- Closes the gap where a cable loom enters a drone's electronics bay through a cast wall.
- Datum: the opening's centre, on the wall's aft face.
- Opening: 31 x 50 mm with 8 mm corner radii at the aft face, in a wall 3 mm thick. Its sides flare by 5° toward the bay.
- Loom: round, about 18 mm across, with two stiff power cables in it. Aft of the wall it bends toward a side beam.
- Free depth aft of the wall: 78 mm.
- On the bay's side a foam seal runs up the wall, 18 mm from the datum toward the side beam, and the edge of the bay's housing stands 2 mm off the wall.
- Goes in by hand from the bay's side and must stay put when the loom is tugged.
- Keeps out rain and wash water, up to 40 °C outside.
- 100,000 a year.

A flat plug would be dragged open as the stiff loom bends, so this is a hollow boot that can give. EPDM stands water and weather, and is soft enough to strip off its mould core.

The boot fills the opening and tapers aft over 26 mm to a 6 mm neck with an 18 mm bore, which sits round the loom. Its sides are 2.2 to 2.6 mm thick, its end and neck about 1.6 mm, thin enough to follow the cables.

The neck's bore alone would not keep water out. It has no squeeze on an 18 mm loom and widens to 18.4 mm at its root, and water can also creep in between the cables. So butyl sealing tape fills the loom where the neck sits and wraps it to about 20 mm across. The neck is stretched over the tape, by 1.6 to 2 mm, and drawn down on it with a 3.6 mm wide cable tie. A lip at the neck's end, 1 mm high and 1.2 mm long, keeps the tie from slipping off the taper and leaves it 4.8 mm of the neck. The tie goes on before the boot enters the wall, with its head toward a short side of the opening, so that it passes.

The loom's braided sleeve must not reach into the neck, as water would creep along it under the tape. The loom's designer is asked to end it at least 40 mm aft of the datum.

The joint with the wall has no squeeze either: the groove between flange and body is 3 mm wide on a 3 mm wall, and the part inside the opening is just the opening's size. So a thin bead of butyl sealant goes under the flange, all round, before the boot is snapped in. The sealing tape, the cable tie and this sealant are fitted at assembly and are not drawn here; the assembly's parts list has to name them.

Two edges hold it. On the bay's side a flange 1.2 mm thick overlaps the wall by 1.7 mm. Aft of the wall the body stands 0.8 mm proud of the opening all round, so it snaps in and resists a tug. The 4° taper makes the leading end about 1 mm smaller than the opening on each side, so it starts by hand.

The part in CadQuery (millimetres):

```python
"""Front grommet. A boot that is threaded onto a side loom and snaps into the web's window"""

from math import radians, tan
import cadquery as cq


def slope(angle):
    return tan(radians(angle))


def level(z):
    return cq.Workplane("XY", origin=(0, 0, z))


WEB_WALL = 3
# The looms' way through the front crossbeam's web
WINDOW_WIDE, WINDOW_HIGH, WINDOW_RADIUS = 108 - 77, 27 + 23, 8

BOOT_DEEP, BOOT_NECK, BOOT_BORE, BOOT_WALL = 26, 6, 18, 1.6
LIP_HIGH, LIP_LONG = 1, 1.2  # it keeps the cable tie on the neck, which is drawn down on the taped loom


def boot_outline(grow):
    return (
        cq.Sketch()
        .rect(WINDOW_WIDE + 2 * grow, WINDOW_HIGH + 2 * grow)
        .vertices()
        .fillet(WINDOW_RADIUS + grow)
    )


plug = level(-WEB_WALL).placeSketch(boot_outline(WEB_WALL * slope(5))).extrude(WEB_WALL, taper=5)
flange = level(-WEB_WALL - 1.2).placeSketch(boot_outline(2)).extrude(1.2)
boot = level(0).placeSketch(boot_outline(0.8)).extrude(BOOT_DEEP, taper=4)
neck = level(BOOT_DEEP).circle(BOOT_BORE / 2 + BOOT_WALL + 0.2).extrude(BOOT_NECK, taper=2)
lip = (
    level(BOOT_DEEP + BOOT_NECK - LIP_LONG)
    .circle(BOOT_BORE / 2 + BOOT_WALL + LIP_HIGH)
    .extrude(LIP_LONG)
)

boot_core = (
    level(-WEB_WALL - 1.2)
    .placeSketch(boot_outline(-BOOT_WALL))
    .extrude(WEB_WALL + 1.2 + BOOT_DEEP - BOOT_WALL, taper=3)
)
bore = (
    level(BOOT_DEEP - BOOT_NECK)
    .circle(BOOT_BORE / 2 + 2 * BOOT_NECK * slope(2))
    .extrude(2 * BOOT_NECK, taper=2)
)

result = plug.union(flange).union(boot).union(neck).union(lip).cut(boot_core).cut(bore)
```
